This shaft carries drive across a toy's gearbox, from a gear on the right to a pinion on the left, at about 650 rpm and at most 1.7 N mm. All places are measured from its right end. Moulded bearings of 1.62 mm bore support it from 0 to 5.0 mm and from 22.9 to 25.4 mm. The gear, with a 1.48 mm bore, sits from 5.1 to 8.2 mm and must not creep further left; just beyond it another wheel's teeth pass 1.66 mm from the axis. The pinion, also bored 1.48 mm, is pushed on by hand from the left and bottoms on the shaft's end at 27.6 mm. Yearly need: 40,000.

The bores ask for a 1.5 mm shaft, 27.6 mm long, and 1.7 N mm is nothing to it, even at the knurls' 1.45 mm roots: 16 × 1.7/(π × 1.45³) = 2.8 MPa. What needs thought is how the gear finds its place. A collar at 8.2 mm stops it there.

Turning the collar would mean cutting the whole shaft down from thicker stock. Upset from wire it takes only 0.9 mm of extra length, so I cold-head it in C10C steel and nickel-plate it. The collar is 2.4 mm across and 0.6 mm thick; at 1.2 mm radius it stays 0.46 mm clear of the passing teeth.

Both ends have a 0.2 mm chamfer, to start the gear and the pinion. Their seats are knurled, because 0.02 mm of press alone is little to drive through, and moulding tolerance can use it up. The straight knurls run from 5.4 to 8.0 mm and from 25.9 to 27.2 mm, 1.55 mm across the crests: that bites into the 1.48 mm bores, yet passes through the left bearing's 1.62 mm. They are rolled after heading and before plating.

CAD program (CadQuery, mm):

```python
"""Green shaft. The green gear is pressed up to its collar."""

import math

import cadquery as cq

PINION_W = 1.9
WHEEL_W = 1.2
STAGE = 1.6
GEAR_W = PINION_W + WHEEL_W
THIRD_AT = 10.6
SECOND_AT = THIRD_AT - PINION_W
GREEN_AT = SECOND_AT - STAGE
DRIVE_FROM, DRIVE_W, LEDGE = 13.4, 2.4, 0.4
SHAFT_END = 12.2
SHAFT_D = 1.5
GREEN_SHAFT_L = SHAFT_END + DRIVE_FROM + DRIVE_W - LEDGE
COLLAR_D = 2.4
COLLAR_T = 0.6
SHAFT_CHAMFER = 0.2
KNURLS = [(5.4, 8.0), (25.9, 27.2)]  # in the gear and in the pinion
KNURL_D, KNURL_ROOT_D, KNURL_RIDGES = 1.55, 1.45, 24  # the crests bite into the 1.48 bores, and pass the left bearing's 1.62


def collared(d, length, collar_d, at):
    """The profile of a headed pin with chamfered ends, whose collar begins at this height."""
    r, c = d / 2, SHAFT_CHAMFER
    return [
        (0, 0), (r - c, 0), (r, c), (r, at),
        (collar_d / 2, at), (collar_d / 2, at + COLLAR_T), (r, at + COLLAR_T),
        (r, length - c), (r - c, length), (0, length),
    ]


def knurl(body, start, end):
    """Straight ridges rolled into the shaft: what the grooves lose rises into the crests."""
    level = cq.Workplane("XY", origin=(0, 0, start))
    groove = level.circle(SHAFT_D).circle(SHAFT_D / 4).extrude(end - start)
    ridges = []
    for k in range(KNURL_RIDGES):
        for d, step in ((KNURL_D, 0), (KNURL_ROOT_D, 0.5)):
            angle = 2 * math.pi * (k + step) / KNURL_RIDGES
            ridges.append((d / 2 * math.cos(angle), d / 2 * math.sin(angle)))
    return body.cut(groove).union(level.polyline(ridges).close().extrude(end - start))


GREEN_SHAFT = collared(SHAFT_D, GREEN_SHAFT_L, COLLAR_D, SHAFT_END - GREEN_AT + GEAR_W)

shaft = cq.Workplane("XZ").polyline(GREEN_SHAFT).close().revolve(360, (0, 0, 0), (0, 1, 0))
for start, end in KNURLS:
    shaft = knurl(shaft, start, end)

result = shaft
```
